The slatted top of a folding garden table is framed by two long members, joined by three cross members. This is one of the long ones.

Positions are from the middle of its inner edge, at half thickness.
- The cross members are 25 mm thick and flush with it on both faces. Their shoulders meet its inner edge.
- Their tenons are 50 wide, 10 thick and 30 mm long, with round edges, centred at −312.5, 0 and +312.5 mm.
- The outer cross members end 350 mm from the middle, and this member ends flush with them.
- The inner edges of the two long members are 560 mm apart; the top may be 800 mm wide at most.
- People lift the 12 kg table by this edge, lean on it and push it sideways with up to 150 N.
- It stands outdoors all year, with no coating to renew.
- 6,000 a year.

The edge is held, leaned on and rained on, and it may have no coating. I make it of teak, sawn to 700 mm and routed.

The three joints set the rest. Each mortise is 0.2 mm larger than its tenon in width and thickness and 0.5 mm deeper, for glue. It has the cutter's round ends, so the tenon fills it without hand work. At 10.2 mm it takes the middle of the 25 mm thickness and leaves 7.4 mm on each side.

The member is 70 mm wide. The mortises go in 30.5 mm, so 39.5 mm of solid wood lies outside them, and the top comes to 700 mm. The end mortises stop 12.4 mm short of the end grain, so they stay closed.

The outer corners have a 5 mm radius. The outer edge and the ends are rounded by 4 mm above and below, for hands. The inner edge stays square, to close against the shoulders.

The part in FreeCAD (millimetres):

```python
"""Side member."""

import FreeCAD as App
import Part
from FreeCAD import Vector

TOP = 700
TOP_T = 25
SIDE_W = 70
END_W = 75
TOP_CORNER_R, TOP_EDGE_R = 5, 4
END_Y = (TOP - END_W) / 2
TOP_TENON = (50, 10, 30)
FIT = 0.2
GLUE_ROOM = 0.5


def mortises(places, width, thickness, length):
    """What the router takes out of this face, at these places along its x."""
    r = (thickness + FIT) / 2
    s = (width + FIT) / 2 - r
    outline = [
        Part.LineSegment(Vector(-s, 0, -r), Vector(s, 0, -r)),
        Part.Arc(Vector(s, 0, -r), Vector(s + r, 0, 0), Vector(s, 0, r)),
        Part.LineSegment(Vector(s, 0, r), Vector(-s, 0, r)),
        Part.Arc(Vector(-s, 0, r), Vector(-s - r, 0, 0), Vector(-s, 0, -r)),
    ]
    slot = Part.Face(Part.Wire([c.toShape() for c in outline]))
    mortise = slot.extrude(Vector(0, length + GLUE_ROOM, 0))
    return [mortise.translated(Vector(x, 0, 0)) for x in places]


member = Part.makeBox(TOP, SIDE_W, TOP_T, Vector(-TOP / 2, 0, -TOP_T / 2))
corners = [
    e for e in member.Edges
    if e.BoundBox.ZLength > 1 and e.CenterOfMass.y > SIDE_W / 2
]
member = member.makeFillet(TOP_CORNER_R, corners)
rims = [
    e for e in member.Edges
    if e.BoundBox.ZLength < 0.1 and e.CenterOfMass.y > 0.1
]
member = member.makeFillet(TOP_EDGE_R, rims)
member = member.cut(mortises((-END_Y, 0, END_Y), *TOP_TENON))

result = member
Part.show(result)
```
